Each jaw of our punch pliers hangs on one cross screw, two per tool, 20,000 a year. From one side to the other it passes a 1.5 mm cheek with a 5.0 mm hole, a bush 9.02 mm long with a 5.0 mm bore, and a second identical cheek. Outside that sits a thin M5 × 0.8 nut, 2.5 mm high.

It must clamp the cheeks on the bush and locate them closely, since the punch's alignment depends on it. The jaw loads it with up to 2.5 kN across the axis. It must never work loose, and it won't be serviced. The user's hand passes over both ends. Tightening is from the head side, with a plain screwdriver.

Threads locate badly, so most of the length is a ground plain shank, 4.98 mm across and 11.1 mm long. It passes the first cheek and the bush and reaches 0.6 mm into the second cheek, so both shear planes fall on full metal: 1250 N / 19.5 mm² = 64 MPa. A 4.5 mm neck, 0.8 mm long, lets the M5 thread finish before the nut.

About 2 N m on the screw gives some 2 kN of clamp. The end is then peened over the nut into a low dome, 5.9 mm across and 1.6 mm high, so it cannot loosen. The cost is that the joint can't be taken apart.

Peening needs soft steel, so it is 23MnB4, cold headed, thread rolled and nickel plated. The head is a smooth dome 7.6 mm across and 3.3 mm high, with a 1 mm slot 1.5 mm deep.

CAD program (FreeCAD, mm):

```python
"""Jaw screw."""

import FreeCAD as App
import Part
from FreeCAD import Vector

JAW_T = 9
SHEET = 1.5
SIDE_PLAY = 0.01
CHEEK = JAW_T / 2 + SIDE_PLAY + SHEET
PLAY = 0.02
SCREW_D = 5
SCREW_HEAD = (7.6, 3.3, 1.2)
SCREW_SET = (5.9, 1.6, 0.7)
SCREW_SLOT = (1, 1.5)
M5_NUT, M5_PITCH = (8, 2.5), 0.8  # ISO 4035 thin nut, M5
SCREW_PLAIN = 2 * CHEEK - M5_PITCH - 0.1  # both cheeks bear on the plain shank; the thread runs out short of the nut
SCREW_NECK = (SCREW_D - 0.65 * M5_PITCH, M5_PITCH)


def dome(d, high, rim):
    rise = high - rim
    radius = ((d / 2) ** 2 + rise**2) / (2 * rise)
    ball = Part.makeSphere(radius, Vector(0, 0, high - radius))
    return Part.makeCylinder(d / 2, high).common(ball)


end = dome(*SCREW_SET)

length = 2 * CHEEK + M5_NUT[1]
neck_end = SCREW_PLAIN + SCREW_NECK[1]
shank = Part.makeCylinder((SCREW_D - PLAY) / 2, SCREW_PLAIN, Vector(0, 0, -SCREW_PLAIN))
neck = Part.makeCylinder(SCREW_NECK[0] / 2, SCREW_NECK[1], Vector(0, 0, -neck_end))
thread = Part.makeCylinder(SCREW_D / 2, length - neck_end, Vector(0, 0, -length))
end = end.rotated(Vector(0, 0, 0), Vector(1, 0, 0), 180).translated(Vector(0, 0, -length))
slot = Part.makeBox(
    2 * SCREW_HEAD[0], SCREW_SLOT[0], 2 * SCREW_SLOT[1],
    Vector(-SCREW_HEAD[0], -SCREW_SLOT[0] / 2, SCREW_HEAD[1] - SCREW_SLOT[1]),
)

result = dome(*SCREW_HEAD).multiFuse([shank, neck, thread, end]).cut(slot).removeSplitter()
Part.show(result)
```
